- Locks a gas coupling to a filter vessel, so that spanner torque and the weight of a hose do not reach the brazed elbow behind it. Allow 50 N m.
- Datum: the coupling's axis, at the plate's rear face; y up.
- Coupling: 25.4 mm thread, 20 mm long from a hexagon shoulder that bears on the rear face. In front come a toothed washer, 40 across and 1.5 thick, and a 4 mm jam nut; the hose's nut then needs 10 mm of thread.
- Bracket on the vessel, against the rear face: 54 wide, flat over its middle 42, from y = −23 down to −111, with M6 nuts at (±10, −34) and (±10, −64). It is welded on, so expect errors of half a millimetre.
- Indoors, dry. 150 a year.

The thread limits the thickness. Washer, jam nut and hose nut take 1.5 + 4 + 10 = 15.5 mm of the 20, which leaves 4.5 mm for the plate. Sheet of 3.04 mm fits, with 1.5 mm to spare.

It is a flat laser-cut piece of DC01, zinc plated, with no bends. The top is a half circle of 27 mm radius about the coupling, which backs the whole 40 mm washer. From there it runs down at the bracket's width of 54 mm to y = −74, past the lower screws.

The coupling's hole is 26 mm, 0.3 mm clear a side. The four screw holes are 7.5 mm, so the plate can shift 0.75 mm on M6 screws and take up the weld's error before it is tightened.

The 50 N m goes into four screws 18 mm from their common centre: 50 / (4 × 0.018) = 690 N each. Their holes are wide, so friction has to carry this: a plate that slipped would strain the elbow long before a screw sheared. Tightened to 7 N m, with a washer under its head, an M6 screw clamps with 7 / (0.2 × 0.006) = 5800 N, and at a friction of 0.15 that holds 870 N. It is enough, but only with all four at 7 N m.

The coupling's hole is round, so there too the clamp alone holds, and tightening the hose's nut tends to undo the jam nut. Tighten the jam nut to 70 N m, with a second spanner on the hexagon. It then clamps with 70 / (0.2 × 0.0254) = 13.8 kN, and friction at the shoulder and in the nut's thread, each about 13 mm from the axis, holds 2 × 0.15 × 13.8 × 13 = 54 N m.

The model, in build123d:

```python
"""Inlet plate."""

from types import SimpleNamespace
from build123d import *

THIN = 1.52
THICK = 3.04
WIDE_CLEAR = {4: 5.5, 5: 6.5, 6: 7.5}  # across bends and on weldments
UNEF = (25.4, 1.27)
SKIRT_Z = 48  # lower edge of the machine's cabinet, above the floor
CASTOR_H = 70
DECK_Z = CASTOR_H + THICK
HELIUM_Z = SKIRT_Z + 316
SADDLE = SimpleNamespace(w=54, zs=(180, 268), pitch=(20, 30), screw_z=242, plate_z=217)  # the bracket, a channel on the vessel; its heights count from the deck under the vessel


def corners(x, y):
    return [(i * x / 2, j * y / 2) for i in (-1, 1) for j in (-1, 1)]


INLET_Z = HELIUM_Z - DECK_Z
SADDLE_HOLES = [(x, y + SADDLE.screw_z - INLET_Z) for x, y in corners(*SADDLE.pitch)]  # from the coupling's axis


def boss(d, z0, z1, mode=Mode.ADD):
    with Locations((0, 0, (z0 + z1) / 2)):
        Cylinder(d / 2, abs(z1 - z0), mode=mode)


def bore(d, z0, z1):
    boss(d, z0, z1, Mode.SUBTRACT)


def pierce(places, d, t=THICK):
    """Holes through a sheet that lies at these places."""
    with Locations(*places):
        bore(d, -t - THIN - 0.5, t + THIN + 0.5)


with BuildPart() as plate:
    with BuildSketch() as outline:
        Rectangle(SADDLE.w, INLET_Z - SADDLE.plate_z, align=(Align.CENTER, Align.MAX))
        fillet(outline.vertices().group_by(Axis.Y)[0], 5)
        Circle(SADDLE.w / 2)
    extrude(amount=THICK)
    bore(UNEF[0] + 0.6, 0, THICK)
    pierce(SADDLE_HOLES, WIDE_CLEAR[6])

result = plate.part
```
